Four keys on a robotic mower's console need a cover that keeps water out and lets a fingertip work the push switches below. Measured from the display's centre, with x toward the tail, the key openings in the lid lie at x = 22 mm and y = ±11 and ±33 mm. Each is 12 mm long in x, 18 mm wide and has 4 mm corners. The display's window, 21 x 70 mm with 4 mm corners, lies flush in the lid and must stay visible. The flat around them runs from x = -29 to 33 mm and to 49 mm on each side. It sees sun, rain, hose jets and wet fingers; 20,000 are needed a year.

A separate rubber key in each opening would need four seals. One self-adhesive film over all four openings needs none, so I cut the keypad from PET film on a steel-rule die. It has to be a UV-stabilised grade: plain PET turns brittle in the sun and would crack where the fingers bend it.

It is 0.15 mm thick, thin enough to bend under a finger within the 12 mm span of an opening. The outline is 48 x 94 mm with 6 mm corners, which stop it from lifting at a sharp tip. That leaves adhesive lands of 3 mm behind the key openings, 5 mm beside the outer ones and 4 mm between neighbours. The 3 mm strip is the narrowest way in for water, so it has to be pressed down well.

The display shows through an opening of 21.4 x 70.4 mm, 0.2 mm clear of the window all round, so a small error in placing doesn't put the film on the glass.

The part in build123d (millimetres):

```python
"""Keypad. The origin is the centre of the film's adhesive side, 7 mm from the display's centre toward the tail; KEYPAD_X and DISPLAY_X are measured from the mower's rear axle."""

from build123d import *

CUT = Mode.SUBTRACT
KEYPAD_X, KEYPAD_SIZE, KEYPAD_R, KEYPAD_T = -93, (48, 94), 6, 0.15
DISPLAY_X = -100
DISPLAY_SIZE = (21, 70)
DISPLAY_R = 4

with BuildPart() as keypad:
    with BuildSketch():
        RectangleRounded(*KEYPAD_SIZE, KEYPAD_R)
        with Locations((DISPLAY_X - KEYPAD_X, 0)):
            RectangleRounded(DISPLAY_SIZE[0] + 0.4, DISPLAY_SIZE[1] + 0.4, DISPLAY_R + 0.2, mode=CUT)
    extrude(amount=KEYPAD_T)

result = keypad.part
```
